The wheel nut area of an off-road vehicle needs a cover against mud, stones and brush. It carries no load and need not be watertight.

Measure outward from the hub's end face, which is flat out to 78 mm diameter. On it lie a washer, 56 mm across and 4 mm thick, and a nut with 46 mm flats that ends at 23 mm. The axle end stands at 25 mm and has an M8 thread on its axis, 16 mm deep. The wheel has a centre hole of 80.2 mm and must come off and go on with the cover in place. The tyre's flank lies about 100 mm out, and the cover must stay behind it. Each vehicle has four, and we build 40 vehicles a year.

Everything here is round about one axis, so I turn the cap from 6061 bar. Its skirt is 78 mm in diameter, which fills the hub's flat face and passes the wheel's 80.2 mm hole. Inside, a room of 58 mm diameter and 28 mm depth clears the washer by 1 mm all round and the axle end by 3 mm.

Outside, an 18 mm skirt runs into a cone that ends at 26 mm diameter, 66 mm out. Brush slides off the cone, and the tyre still stands further out. One M8 screw on the axis holds the cap. Its head sits in a recess 16 mm wide and 14 mm deep, so stones don't reach it. A 40 mm screw then takes 13 mm of the axle's thread.

The part in CadQuery (millimetres):

```python
"""Hub cap. Covers the hub nut, and carries no load."""

import cadquery as cq

CLEAR = {3: 3.4, 4: 4.5, 5: 5.5, 6: 6.6, 8: 9, 10: 11, 12: 13}
CAP_D, CAP_SKIRT, CAP_L, CAP_TIP, CAP_RECESS, CAP_ROOM = 78, 18, 66, 26, (16, 14), (58, 28)

# (diameter, z) corners of the half section, with a 1 mm chamfer at the foot of the skirt
CAP_OUTLINE = [(CAP_ROOM[0], 0), (CAP_D - 2, 0), (CAP_D, 1), (CAP_D, CAP_SKIRT), (CAP_TIP, CAP_L),
               (CAP_RECESS[0], CAP_L), (CAP_RECESS[0], CAP_L - CAP_RECESS[1]),
               (CLEAR[8], CAP_L - CAP_RECESS[1]), (CLEAR[8], CAP_ROOM[1]), CAP_ROOM]

cap = (
    cq.Workplane("XZ")
    .polyline([(d / 2, z) for d, z in CAP_OUTLINE])
    .close()
    .revolve(360, (0, 0, 0), (0, 1, 0))
)

result = cap
```
